Two parallel rods guide the carriage of a hand-cranked cross slide. The carriage carries a tall post that is pushed sideways, so the rods are bent more than they are pressed.

- The end plates stand 450 mm apart. Each has a seat of 20.05 mm, 10 mm deep, with a hole behind it for an M8 screw.
- The carriage runs on plain bushes for 20 mm rods, 80 mm long, and stops 12 mm short of each plate.
- Each rod takes a tilting moment of 215 Nm from its bush, anywhere along the travel.
- Workshop dust, wiped by hand, little lubrication.
- 80 a year.

The worst place is the end of the travel. The moment of 215 Nm over 450 mm gives 478 N at each plate. With the bush at one end, 358 mm of rod stand free beyond it: 478 N × 358 mm = 171 Nm, or 218 MPa in a 20 mm rod. Taking the ends as merely supported is the cautious view, since they are also clamped.

Hardened, chromed shaft takes that stress, resists the bushes' edges and does not rust when it is wiped dry. It comes ground to size, so only the ends need work.

The rod is cut to 470 mm, 450 mm of span and 10 mm in each seat. Each end has an M8 thread, 18 mm deep, so that a screw from outside pulls the plate on to the rod. A 1 mm chamfer helps the rod into seat and bush. There are no flats or grooves, which would weaken it where it bends.

CAD program (build123d, mm):

```python
"""Guide rod."""

from functools import cache
from build123d import *

Z = Vector(0, 0, 1)
ADD = Mode.ADD
CUT = Mode.SUBTRACT
G14, UNF = 13.16, 19.05  # pipe thread G1/4, ISO 228, and 3/4-16 UNF
PITCH = {3: 0.5, 4: 0.7, 5: 0.8, 6: 1, 8: 1.25, 10: 1.5, 12: 1.75, G14: 1.337, 16: 2, 18: 1, 19: 1, UNF: 1.588, 20: 1.5, 22: 1.5}
LOADER_HALF = 250
ROD_D = 20
END_T = 25
ROD_SEAT = 10
SPAN = LOADER_HALF - END_T


def facing(at, way=Z, x=None):
    return Plane(origin=at, x_dir=x, z_dir=way).location


def outline(corners, plane=Plane.XY):
    """A closed outline through corners (u, v) or (u, v, radius)."""
    with BuildSketch() as sketch:
        Polygon(*[c[:2] for c in corners], align=None)
        for u, v, radius in (c for c in corners if len(c) > 2):
            fillet(sketch.vertices().sort_by_distance((u, v, 0))[0], radius)
    return plane * sketch.sketch


def spin(corners, place=Location(), mode=ADD):
    """Revolves corners (r, z) or (r, z, chamfer) about the z axis of place."""
    points, section = [Vector(*c[:2]) for c in corners], []
    for k, (p, c) in enumerate(zip(points, corners)):
        near = (points[k - 1], points[(k + 1) % len(points)])
        section += [p + (q - p).normalized() * c[2] for q in near] if len(c) > 2 else [p]
    revolve(outline([(p.X, p.Y) for p in section], Plane.XZ).moved(place), Axis.Z.located(place), mode=mode)


def rods(points, way, d, length, mode=ADD):
    with Locations(*[facing(p, way) for p in points]):
        Cylinder(d / 2, length, align=(Align.CENTER, Align.CENTER, Align.MIN), mode=mode)


def drill(points, way, d, depth):
    rods(points, way, d, depth, CUT)


def tap(points, way, size, depth):
    """Blind threads, with the tap drill 2.5 pitches deeper."""
    drill(points, way, size, depth)
    drill(points, way, round(20 * (size - PITCH[size]) + 0.01) / 20, depth + 2.5 * PITCH[size])


@cache
def make_guide_rod():
    length = 2 * (SPAN + ROD_SEAT)
    with BuildPart() as part:
        spin([(0, 0), (ROD_D / 2, 0, 1), (ROD_D / 2, length, 1), (0, length)])
        tap([(0, 0, 0)], Z, 8, 18)
        tap([(0, 0, length)], -Z, 8, 18)
    return part.part


result = make_guide_rod()
```
